Two small pump motors hang side by side under the plastic lid of a sealed box, with pool water flowing over the lid. A part between them and the lid has to hold them and get their heat out.

- Motors: axes 80 mm apart, 225 g each. Each has a 13 mm pilot, 4.5 high, and two M3 holes 25 mm apart on the line through both axes.
- The pilots must reach at least 1.5 mm into sockets in the lid, which centre them.
- Lid: flat underside, with a free area of 130 x 96 mm. Over each of the motors' M3 holes it has a pocket for a screw head, 6.2 mm wide and 2.8 deep. Blind holes for 2.9 mm screws lie on each motor's cross line, 28 mm either side of its axis.
- One motor runs at a time, with 0.05 N m, and loses 11 W.
- Dry inside the box.
- 100,000 a year.

Plastic conducts heat badly, so what helps is area: the heat of one motor should spread over as much of the lid as possible before it crosses. A flat aluminium plate does this and carries the motors too. Since only one runs at a time, each has the whole plate to itself.

It measures 126 × 92 mm, which leaves 2 mm to the edge of the free area. At 2.5 mm thick it lets the 4.5 mm pilots reach 2 mm into the lid. The plate's own pilot holes are 13.2 mm, slightly wider than the pilots, so that the lid does the centring.

Four screws hold it at the lid's blind holes and four hold the motors, all through 3.2 mm holes. The motors' screws go in from the lid's side, and their heads, 2.4 mm high, lie in the lid's pockets. The torque of 0.05 N m is nothing to them.

The plate is pierced and blanked in one stroke, which keeps both pilot holes in line. It must come out flat, as it lies on the lid with thermal paste.

The model, in OpenSCAD:

```openscad
// Motor plate.
// It carries both motors and spreads their heat over the lid, on which it lies
// with thermal paste, and over which the pumps draw their water.

$fn = 96;

clear_d = 3.2;
motor_plate = [126, 92, 2.5];
motor_plate_r = 9;
plate_screws = [for (x = [-40, 40], y = [-28, 28]) [x, y]];
pump_x = 40;
motor_pilot_d = 13;
motor_holes = 25;

// The spots, and the same after half a turn about z.
function paired(spots) = concat(spots, [for (p = spots) -p]);

pumps = paired([[pump_x, 0]]);
motor_screws = paired([for (s = [-1, 1]) [pump_x + s * motor_holes / 2, 0]]);

module make_motor_plate() {
    linear_extrude(motor_plate[2])
        difference() {
            offset(r = motor_plate_r)
                square([motor_plate[0] - 2 * motor_plate_r,
                        motor_plate[1] - 2 * motor_plate_r], center = true);
            for (p = pumps)
                translate(p) circle(motor_pilot_d / 2 + 0.1);
            for (p = concat(motor_screws, plate_screws))
                translate(p) circle(clear_d / 2);
        }
}

make_motor_plate();
```
